- Ties one wing of a steel spine to the back plate of a powered hip belt, and carries one side of the circuit board.
- Datum: mid-height; x sideways from the belt's middle, y toward the wearer, z vertical.
- Spine wing: a flat face 32 degrees forward of x, with M3 screws square to it at (51.7, 21.0), z ±10.5.
- Back plate: two 6 mm spacers with M3 screws land at x 51, y 49.5, z ±18.5. A housing screw, also M3, comes in between them at z 0.
- Circuit board: its back lies at y 42, with M3 screws at x 43, z ±18.5.
- A flat cable 4.5 mm wide crosses sideways at y 45.5, z +9.25, on both sides of the belt.
- The battery reaches x 39.
- Worst load, with the two hips driven in opposite directions: 11.6 N m about x, with 230 N along y.
- 1,000 a year, half for each side.

Moment and push together pull a screw with at most 11.6 / 0.021 + 230 / 2 = 667 N at the wing and 11.6 / 0.037 + 230 / 2 = 429 N at the spacers. M3 threads 7 and 9 mm deep in 6061 carry that easily, so the load calls for no inserts. Whether the threads outlast the belt changes is to be tested.

I mill it from aluminium as a prism 44 mm high. One outline gives the foot at 32 degrees, the front face at y 49.5 and the side toward the battery, which stops at x 40. A step back to y 42 makes the ledge for the board.

The cable crosses 9.25 mm off mid-height. I cut a 6 mm notch there and another at −9.25, and keep every hole symmetrical about mid-height. The same post, turned over, then fits the other side: one drawing and no wrong-handed spares. The front face is 8 mm wide, which leaves 2.5 mm of metal on each side of an M3 thread.

The model, in CadQuery:

```python
"""Spine post."""

import math
import cadquery as cq

SLIDE_ANGLE = 32
SLOPE = math.tan(math.radians(SLIDE_ANGLE))


def polar(radius, angle):
    return radius * math.cos(math.radians(angle)), radius * math.sin(math.radians(angle))


SLIDE_Z = -4.5  # the post's mid-height, as BOARD_SCREWS counts z
SPINE_THICK = 5
WING_AT = -14.6
SPINE_SCREWS = [(55, way * 10.5) for way in (1, -1)]
POST_X, POST_FOOT, POST_FACE, POST_HIGH, POST_SCREW_Z = (47, 55), (45.5, 57.5), 49.5, 44, 18.5
POST_LEDGE, POST_WAY, POST_WAY_Z = (40, 35), 6, POST_SCREW_Z / 2  # the corner under the board's ledge; the harness's notch
BOARD_Y = 42
BOARD_SCREWS = [(hand * 43, SLIDE_Z + way * POST_SCREW_Z) for hand in (1, -1) for way in (1, -1)]

WING_FACE = WING_AT + SPINE_THICK
POST_TAP = {"wing": 7, "face": 9, "ledge": 6}  # depths; the drill goes 1.5 further


def post_outline():
    wing_y = lambda x: x * SLOPE + WING_FACE / math.cos(math.radians(SLIDE_ANGLE))
    return [
        *[(x, wing_y(x)) for x in POST_FOOT],
        (POST_X[1], POST_FACE),
        (POST_X[0], POST_FACE),
        (POST_X[0], BOARD_Y),
        (POST_LEDGE[0], BOARD_Y),
        POST_LEDGE,
    ]


def tap(post, face, points, deep):
    """M3 threads into a face of the post."""
    return post.copyWorkplane(face).pushPoints(points).cboreHole(2.5, 3, deep, deep + 1.5)


def make_spine_post():
    """It ties a wing to the belt plate and carries the main board; turned over, it serves the other side."""
    wing = cq.Workplane(cq.Plane(
        origin=(*polar(WING_FACE, SLIDE_ANGLE + 90), 0),
        xDir=(*polar(1, SLIDE_ANGLE), 0),
        normal=(*polar(1, SLIDE_ANGLE - 90), 0),
    ))
    face = cq.Workplane("ZX", origin=(0, POST_FACE, 0))
    ledge = cq.Workplane("ZX", origin=(0, BOARD_Y, 0))

    post = cq.Workplane("XY").polyline(post_outline()).close().extrude(POST_HIGH / 2, both=True)
    post = (
        post.copyWorkplane(face)
        .pushPoints([(POST_WAY_Z, 0), (-POST_WAY_Z, 0)])
        .rect(POST_WAY, 2 * POST_FOOT[1])
        .cutBlind(BOARD_Y - POST_FACE)
    )
    post = tap(post, wing, SPINE_SCREWS, POST_TAP["wing"])
    post = tap(post, face, [(k * POST_SCREW_Z, sum(POST_X) / 2) for k in (-1, 0, 1)], POST_TAP["face"])
    post = tap(post, ledge, [(z - SLIDE_Z, x) for x, z in BOARD_SCREWS if x > 0], POST_TAP["ledge"])
    return post


result = make_spine_post()
```
